- Links the pan motor of a drone's camera gimbal to its roll motor. The moving gimbal weighs less than 17 g; each motor peaks at 1.2 mN m.
- Datum: where the vertical pan axis meets the level roll axis, which runs aft.
- Pan rotor: 10 mm across, from 16.5 to 19.7 mm up, bonded in. A fixed plate lies 20 mm up.
- Roll stator: seats facing aft, 11.9 mm behind the datum; pilot 10.6 mm, flange 11.6 mm, bonded.
- Pan stops at ±20° on two fixed 2 mm pegs, 7.3 mm either side and 6.4 mm aft, hanging down to 15.2 mm up.
- Roll stops at ±35°. The yoke's two lugs reach 8.6 mm from the roll axis, 4.5 to 10.6 mm aft. Their faces lie 0.8 mm outside radii at 35° either side of upright.
- Camera cables run from the roll axis up to the hollow pan shaft, out of sight.
- A cover 0.8 mm thick, bonded on 15.3 mm behind the datum, closes the arm's back.
- 500,000 a year.

The loads are tiny; what counts is that two bonded motors stay square. Glass-filled PBT takes up little moisture and holds its size, and one moulding sets both seats.

A cup 12.4 mm across takes the pan rotor in a 10.04 mm bore, which leaves a thin, even glue gap. From it a bar 7.4 mm wide and 4.5 mm high runs aft to a stem, which drops to a ring round the roll motor. Going round behind leaves the space in front free for the yoke.

The stem is a tray 4.4 mm deep with 0.8 mm walls, open at the back, so cables and motor go in from there. Its 1 mm floor has a 10.64 mm hole for the pilot. A 5.4 × 2.75 mm way through the bar leads the cables to the cup.

The bar's sides meet the pegs at 20°, so they need no added stop. A rib 1.6 mm wide hangs to 7.1 mm above the roll axis and overlaps the lugs by 1.5 mm.

The part in CadQuery (millimetres):

```python
"""Pan arm. z points up and +y aft; the datum, where the pan and roll axes meet, lies at (0, -57.5, 16)."""

from math import atan2, hypot, radians, tan
import cadquery as cq

WALL = 1  # floor under the roll motor
SKIN = 0.8  # the stem's walls and the cup's floor
GLUE = 0.04
TILT_AT, PAN_Y = (0, -64.5, 16), -57.5
EAR_R = 6.8
DRIVE_PILOT = 10.6
DRIVE_D = 10
DRIVE_Z = (1.3, 4.5)
ROLL_SEAT_Y, PAN_BACK_Y, PAN_CUP_Z, CARRIER_Z = -45.6, -42.2, 29.2, 37
PAN_BAR = 3.7
ROLL_RIB = 1.6


def slope(angle):
    return tan(radians(angle))


def whole(half):
    """An outline from its right half."""
    return [*half, *[(-x, y, radius) for x, y, radius in reversed(half)]]


def rect(x0, x1, y0, y1, radius=0):
    return [(x0, y0, radius), (x1, y0, radius), (x1, y1, radius), (x0, y1, radius)]


def outline(points, plane, offset, inset=0):
    """A wire around a counterclockwise polygon of (x, y, corner radius), with its edges moved in by inset."""
    corners = [cq.Vector(x, y, 0) for x, y, _ in points]
    bends = []
    for k, corner in enumerate(corners):
        u = (corner - corners[k - 1]).normalized()
        v = (corners[(k + 1) % len(corners)] - corner).normalized()
        turn = atan2(u.cross(v).z, u.dot(v))
        corner = corner + cq.Vector(0, 0, 1).cross(u + v) * (inset / (1 + u.dot(v)))
        radius = points[k][2]
        if radius:
            radius = max(radius - (inset if turn > 0 else -inset), 0.2)
            run = radius * tan(abs(turn) / 2)
            middle = corner + (v - u).normalized() * (hypot(radius, run) - radius)
            bends.append([corner - u * run, middle, corner + v * run])
        else:
            bends.append([corner])

    start = bends[-1][-1]
    sketch = cq.Workplane(plane).workplane(offset=offset).moveTo(start.x, start.y)
    for bend in bends:
        sketch = sketch.lineTo(bend[0].x, bend[0].y)
        if len(bend) > 1:
            sketch = sketch.threePointArc((bend[1].x, bend[1].y), (bend[2].x, bend[2].y))
    return sketch.close().val()


def pad(points, start, end, draft, plane="XY", inset=0):
    """An outline lofted from start to end along the plane's normal; it narrows on the way by the draft angle."""
    first = outline(points, plane, start, inset)
    last = outline(points, plane, end, inset + abs(end - start) * slope(draft))
    return cq.Workplane(obj=cq.Solid.makeLoft([first, last], True))


def post(d, top, bottom, draft):
    """A round boss or hole on the pan axis, d across at the top."""
    height = top - bottom
    cone = cq.Solid.makeCone(
        d / 2, d / 2 - height * slope(draft), height, cq.Vector(0, PAN_Y, top), cq.Vector(0, 0, -1)
    )
    return cq.Workplane(obj=cone)


ALONG_Y = "XZ"  # sketches in (x, z); depths count toward the nose


def upright(start, end, inset=0, draft=0):
    """The pan arm from behind: the roll motor's ring and the stem above it."""
    z = TILT_AT[2]
    half = [
        (EAR_R, z - EAR_R, EAR_R - 0.05),
        (EAR_R, z + 3, EAR_R),
        (4.3, z + 6.4, 2),
        (3.9, PAN_CUP_Z + 4.7, 1.5),
    ]
    return pad(whole(half), -start, -end, draft, ALONG_Y, inset)


def pan_way():
    """The cable way through the pan arm's bar"""
    return pad(
        rect(-2.7, 2.7, PAN_CUP_Z + SKIN + 0.05, PAN_CUP_Z + 3.6, 0.6), -PAN_BACK_Y, -PAN_Y - 3, 0.6, ALONG_Y
    )


mouth, seat = (CARRIER_Z - z for z in DRIVE_Z)

bar = pad(rect(-PAN_BAR, PAN_BAR, PAN_CUP_Z, PAN_CUP_Z + 4.5, 1.4), -ROLL_SEAT_Y, -PAN_Y, 0.6, ALONG_Y)
# the roll stops meet this rib
rib = pad(
    rect(-ROLL_RIB / 2, ROLL_RIB / 2, ROLL_SEAT_Y - 3.2, ROLL_SEAT_Y - 0.5), TILT_AT[2] + 7.1, PAN_CUP_Z + 0.4, -0.6
)
roll_pilot = (
    cq.Workplane(ALONG_Y, origin=(0, PAN_BACK_Y, TILT_AT[2]))
    .circle((DRIVE_PILOT + GLUE) / 2)
    .extrude(50 + PAN_BACK_Y)
)
pan_drive = cq.Workplane("XY", origin=(0, PAN_Y, seat)).circle((DRIVE_D + GLUE) / 2).extrude(mouth - seat)

result = (
    upright(PAN_BACK_Y, ROLL_SEAT_Y - WALL, draft=-0.6)
    .union(bar)
    .union(rib)
    .union(post(12.4, mouth, PAN_CUP_Z, 1))
    .cut(upright(PAN_BACK_Y, ROLL_SEAT_Y, SKIN, 0.6))
    .cut(roll_pilot)
    .cut(pan_way())
    .cut(pan_drive)
    .cut(post(9.2, seat, PAN_CUP_Z + SKIN, 1))
)
```
